- Fills the 11 mm between the lid and two electrode rolls in a sealed LFP cell. It holds the rolls down, insulates their connectors from the lid and keeps a gas path to the vent.
- Datum: centre of the lid's flat underside, x along the 172 x 58 mm can.
- Lid: round-ended vent 25 x 14 mm at the centre, its length across the can; 3 mm filling hole at x = -32; two pits, 3.2 mm wide and 0.9 mm deep, at (±20, 20).
- Pole flanges, already fitted: 27 mm square, corners R6, at x = ±61.5.
- Connectors, fitted afterwards: tops 4 mm down, x = ±17 to ±75, y = ±24. Foil tabs leave them toward both long sides.
- A PP film bag, 170.6 x 55 mm inside, is hot-welded to the part.
- Shock: 2.7 kg at 50 g, or 1,320 N upward.
- Electrolyte, -20 to 60 °C, 15 years.
- 2,000,000 a year.

The rolls must be held without blocking the tabs or the gas. A 1.5 mm plate therefore carries a pad at each end and a basket under the vent, with open bays between them for the tabs. I estimate 1,550 mm² of bearing area, so 1,320 N gives 0.85 MPa, still to be tested.

PP stands the electrolyte and welds to the bag. At this volume it is injection moulded. Pads and basket are hollow, with walls of 1.4 to 1.8 mm, so no thick section sinks.

Six floor slots give about 270 mm² and twelve wall windows about 380 mm², against 308 mm² at the vent. The windows run out through the floor's edge, so the mould needs no slide. Ribs stiffen the floor but stop 3.5 mm below the lid, so gas can cross them.

The 28.2 mm windows pass over the flanges. Two pegs on one side allow only the position that puts the 6 mm hole under the filling port. Four keys end 0.2 mm above the connectors, which trap the part.

CAD program (CadQuery, mm):

```python
"""Lower insulator. Holds the rolls down by a flat pad at each end and a basket under the vent; z = 0 is the plate's underside."""

from math import radians, tan
import cadquery as cq

FILL_X = -32
PITCH = 123
BLEND = 0.5
DRAFT = 1
FLANGE_W = 27
FLANGE_R = 6
PLATE_T, PAD_H, PAD_W, BASKET_W, PAD_WALL, PAD_DRAFT = 1.5, 9.5, 9.5, 28, 1.4, 3
FILL_ROOM, FLANGE_PLAY, RIB_T, RIB_H, KEY_H = 6, 0.6, 0.9, 6, 2.3
GRID_L, GRID_W, GRID_PITCH, GRID_N = 12, 4, 8, 6  # slots in the basket's floor, and windows in its walls
WINDOW_L, DRAIN_D, KEY_PITCH = 6, 3, 38
PEGS = [(-20, 20), (20, 20)]
PEG_D = 3
PEG_H = 0.7
BAG_W = 170.6
BAG_D = 55
BAG_CORNER = 2.5
TURNS, BANDS = 38, 5  # the negative has one turn more; the dry rolls leave 7 % of the can's depth to swell into
POSITIVE_T, NEGATIVE_T, SEPARATOR_T = 0.18, 0.12, 0.02  # coated on both faces
EYE = 1
POSITIVE_BAND = TURNS * POSITIVE_T / BANDS
NEGATIVE_BAND = (TURNS + 1) * NEGATIVE_T / (BANDS + 1)
SEPARATOR_BAND = (TURNS + 2) * SEPARATOR_T / (BANDS + 1)
BAND_PITCH = POSITIVE_BAND + NEGATIVE_BAND + 2 * SEPARATOR_BAND
NEGATIVE_RADII = [EYE / 2 + SEPARATOR_BAND + k * BAND_PITCH for k in range(BANDS + 1)]
ROLL_R = NEGATIVE_RADII[-1] + NEGATIVE_BAND + SEPARATOR_BAND


def insulator_wells():
    """The hollows of the two end pads and of the basket, open toward the lid."""
    mouths = (
        cq.Sketch()
        .rect(BASKET_W - 2 * PAD_WALL, BAG_D - 2 * PAD_WALL)
        .rarray(BAG_W - PAD_W, 1, 2, 1)
        .rect(PAD_W - 2 * PAD_WALL, BAG_D - 2 * PAD_WALL)
        .reset()
        .vertices()
        .fillet(PAD_WALL)
    )
    return (
        cq.Workplane("XY", origin=(0, 0, PLATE_T))
        .placeSketch(mouths)
        .extrude(-PAD_H, taper=PAD_DRAFT)
        .edges("<Z")
        .fillet(BLEND)
    )


bay, window = (BAG_W - BASKET_W) / 2 - PAD_W, FLANGE_W + 2 * FLANGE_PLAY
outline = cq.Sketch().rect(BAG_W, BAG_D).vertices().fillet(BAG_CORNER)
plate = (
    cq.Workplane("XY")
    .placeSketch(outline)
    .extrude(PLATE_T)
    .union(cq.Workplane("XY").placeSketch(outline).extrude(-PAD_H, taper=DRAFT / 2))
)

# open to both sides, for the tabs
bays = (
    cq.Sketch()
    .push([(-(BASKET_W + bay) / 2, -PAD_H / 2), ((BASKET_W + bay) / 2, -PAD_H / 2)])
    .trapezoid(bay + 2 * PAD_H * tan(radians(PAD_DRAFT)), PAD_H, 90 - PAD_DRAFT)
)
plate = plate.cut(cq.Workplane("XZ").placeSketch(bays).extrude(BAG_D, both=True))
plate = plate.edges("<Z").fillet(BLEND)
plate = plate.cut(insulator_wells())

# ribs carry the basket's floor, and end well below the vent
ribs = (
    cq.Workplane("XY", origin=(0, 0, PLATE_T - PAD_H))
    .rarray(1, GRID_PITCH, 1, GRID_N - 1)
    .rect(BASKET_W - 2 * PAD_WALL, RIB_T)
    .extrude(RIB_H, taper=DRAFT / 2)
)
plate = plate.union(ribs)

# gas reaches the vent from the rolls' ends and from both bays; the pads drain
flare = PAD_H * tan(radians(DRAFT / 2))  # the openings widen downward
openings = (
    cq.Workplane("XY", origin=(0, 0, -PAD_H))
    .rarray(1, GRID_PITCH, 1, GRID_N)
    .slot2D(GRID_L + 2 * flare, GRID_W + 2 * flare)
    .extrude(PAD_H, taper=DRAFT / 2)
)
windows = (
    cq.Workplane("XY", origin=(0, 0, -PAD_H))
    .rarray(BASKET_W, GRID_PITCH, 2, GRID_N)
    .rect(WINDOW_L + 2 * flare, GRID_W + 2 * flare)
    .extrude(PAD_H, taper=DRAFT / 2)
)
drains = (
    cq.Workplane("XY", origin=(0, 0, -PAD_H))
    .rarray(BAG_W - PAD_W, ROLL_R, 2, 3)
    .circle(DRAIN_D / 2 + flare)
    .extrude(PAD_H, taper=DRAFT / 2)
)
plate = plate.cut(openings).cut(windows).cut(drains)

# the connectors trap it by these keys
keys = (
    cq.Workplane("XY")
    .rarray(PITCH, KEY_PITCH, 2, 2)
    .rect(FLANGE_W - FLANGE_R, RIB_T)
    .extrude(-KEY_H, taper=DRAFT)
)
pegs = (
    cq.Workplane("XY", origin=(0, 0, PLATE_T))
    .pushPoints(PEGS)
    .circle(PEG_D / 2)
    .extrude(PEG_H, taper=PAD_DRAFT)
)
plate = plate.union(keys).union(pegs)

# it passes over the pole flanges, which are already fitted
flange_windows = (
    cq.Sketch()
    .rarray(PITCH, 1, 2, 1)
    .rect(window, window)
    .reset()
    .vertices()
    .fillet(FLANGE_R)
)
plate = plate.cut(cq.Workplane("XY").placeSketch(flange_windows).extrude(PLATE_T))
plate = plate.cut(cq.Workplane("XY").center(FILL_X, 0).circle(FILL_ROOM / 2).extrude(PLATE_T))

result = plate
```
